This panel closes the left half of a tracked robot's bow, above the chin and below a belt. From the centreline (x), midway between the axles (y, aft positive) and the ground (z), its seam with the next panel stands at x 150, y -355. From there a flat facet runs forward, turned 22° toward the centreline. It meets a flat bow face that lies at y -408 at z 277 and at y -427 at z 460, and that ends at the centreline. The chin's top is at z 277. The belt starts at z 460, on an arc of radius 205.5 about x 0, y -214.5. Ribs offer screw holes at z 290, 13 from the seam and 13 from the centreline, and a camera mount shares one at x 13, z 445. A bracket bolted to the next panel's rib overlaps the upper outer corner by about 30 mm. It faces slush and frost. Five a year, on a 250 mm square printer.

Two flat faces that meet at an angle make a shape that stands by itself. A level shelf, 2.6 thick, joins their tops to the belt's round foot. I print the panel in PETG, upside down on that shelf. The bow face leans only 19 mm over 183 mm of height, about 6°, so nothing needs support. A brim of 8 mm holds it to the bed.

The skin is 3 mm, enough for a cover. It has three 3.3 holes: two low ones at the ends, and one high at the centreline that the camera mount's screw also uses. The upper outer corner needs no screw of its own, because the strut bracket lies over it.

The seam edges stop 0.4 short for sealant. The bottom stays 1 mm above the chin, so the ribs and not the chin decide where the panel sits. Its outermost sharp corners are cut back by 0.5.

CAD program (FreeCAD, mm):

```python
"""Left bow panel, the way up that it's fitted. Its origin is at the robot's x 82, y -403, z 460, and its x axis is turned 66.5° from the robot's x toward the nose."""

import math
import FreeCAD as App
import Part
from FreeCAD import Vector

HALF = 290  # half width
DECK, KNUCKLE, BELLY = 500, 460, 277  # heights of the creases
BOW_R, BOW_ANGLE = 520, 43  # each side curves in from y = 0 and runs into the round nose
BOW_TOP, BOW_FOOT, FACET_ANGLE = -427, -408, 22  # the flat bow face and the facets beside it
SKIN, SEAM = 3, 0.4  # wall; half of a seam's gap, whose sealant isn't drawn
CHIN_GAP = 1  # under the cheek and bow panels, so that they seat on their ribs and not on the chin
SCREW_IN, SCREW_HIGH, SCREW_BOW = 13, 445, 290  # panel screws: from the seam, and their heights
CLEAR = {2.9: 3.3}
UP = Vector(0, 0, 1)
LEFT = Vector(1, 0, 0)


def sin(angle):
    return math.sin(math.radians(angle))


def cos(angle):
    return math.cos(math.radians(angle))


NOSE_R = BOW_R - (BOW_R - HALF) / cos(BOW_ANGLE)
NOSE_Y = -(BOW_R - NOSE_R) * sin(BOW_ANGLE)
BOW_ARC = BOW_R * math.radians(BOW_ANGLE)
SEAMS = (BOW_ARC, BOW_ARC + NOSE_R * math.radians(90 - BOW_ANGLE))  # girths
MIDDLE = sum(SEAMS) / 2


def spot(at, way=UP):
    return App.Placement(at, App.Rotation(UP, way))


def point(place, x=0, y=0, z=0):
    return place.multVec(Vector(x, y, z))


def station(girth):
    """On the nose's left outline, so far ahead of y = 0: x points outward and y aft."""
    turn = App.Rotation(UP, -BOW_ANGLE - math.degrees((girth - BOW_ARC) / NOSE_R))
    return App.Placement(Vector(0, NOSE_Y, 0) + turn.multVec(Vector(NOSE_R, 0, 0)), turn)


def bow_spot(x, z):
    lean = (BOW_TOP - BOW_FOOT) / (KNUCKLE - BELLY)
    return spot(Vector(x, BOW_FOOT + lean * (z - BELLY), z), Vector(0, -1, lean))


FACET = App.Placement(station(BOW_ARC).Base, App.Rotation(UP, -FACET_ANGLE))

PANEL_SCREWS = [FACET * spot(Vector(0, -SCREW_IN, SCREW_BOW), LEFT), bow_spot(SCREW_IN, SCREW_BOW)]
SADDLE_SCREWS = [bow_spot(SCREW_IN, SCREW_HIGH)]


def prism(points, span):
    corners = [Vector(p.x, p.y, span[0]) for p in points]
    face = Part.Face(Part.makePolygon(corners + corners[:1]))
    return face.extrude(Vector(0, 0, span[1] - span[0]))


def drill(part, spots, d, depth):
    for s in spots:
        hole = Part.makeCylinder(d / 2, depth + 1, Vector(0, 0, -depth))
        part = part.cut(hole.transformed(s.toMatrix()))
    return part


def blunted(part, by=0.5):
    """With its outermost corners broken to the left, right, ahead and aft."""
    xs = [v.X for v in part.Vertexes]
    ys = [v.Y for v in part.Vertexes]
    zs = [v.Z for v in part.Vertexes]
    keep = Part.makeBox(max(xs) - min(xs) - 2 * by, max(ys) - min(ys) - 2 * by, max(zs) - min(zs) + 2,
                        Vector(min(xs) + by, min(ys) + by, min(zs) - 1))
    return part.common(keep)


def bow_outline(inset):
    back, front = point(FACET, -inset, 60), point(FACET, -inset, -120)
    return [back, Vector(-back.x, back.y, 0), Vector(-front.x, front.y, 0), front]


def hull(inset):
    """The hull's bow as one solid, so far inside its skin."""
    radius = NOSE_R - inset
    bevel = DECK - KNUCKLE + inset * math.tan(math.pi / 8)
    nose = Part.makeCylinder(radius, DECK - bevel - BELLY, Vector(0, NOSE_Y, BELLY))
    nose = nose.fuse(Part.makeCone(radius, radius - bevel, bevel, Vector(0, NOSE_Y, DECK - bevel)))
    body = nose.fuse(prism(bow_outline(inset), (BELLY, KNUCKLE - inset)))
    ahead = Part.makeBox(600, 600, 100 + inset, Vector(-300, -300, -inset))
    return body.cut(ahead.transformed(bow_spot(0, KNUCKLE).toMatrix()))


def bay(span):
    """What lies between the panel's two seams."""
    aft, fore = station(SEAMS[0]), station(SEAMS[1])
    corners = [point(aft, -120, -SEAM), point(aft, 60, -SEAM), point(station(MIDDLE), 60),
               point(fore, 60, SEAM), point(fore, -120, SEAM)]
    return prism(corners, span)


panel = bay((BELLY + CHIN_GAP, KNUCKLE - SEAM)).common(hull(0)).cut(hull(SKIN))
panel = drill(panel, PANEL_SCREWS + SADDLE_SCREWS, CLEAR[2.9], SKIN + 1)

# brought to its own origin
home = station(MIDDLE)
home.Base = home.Base + Vector(0, 0, KNUCKLE)
panel = panel.transformed(home.inverse().toMatrix())

result = blunted(panel.removeSplitter()).removeSplitter()
Part.show(result)
```
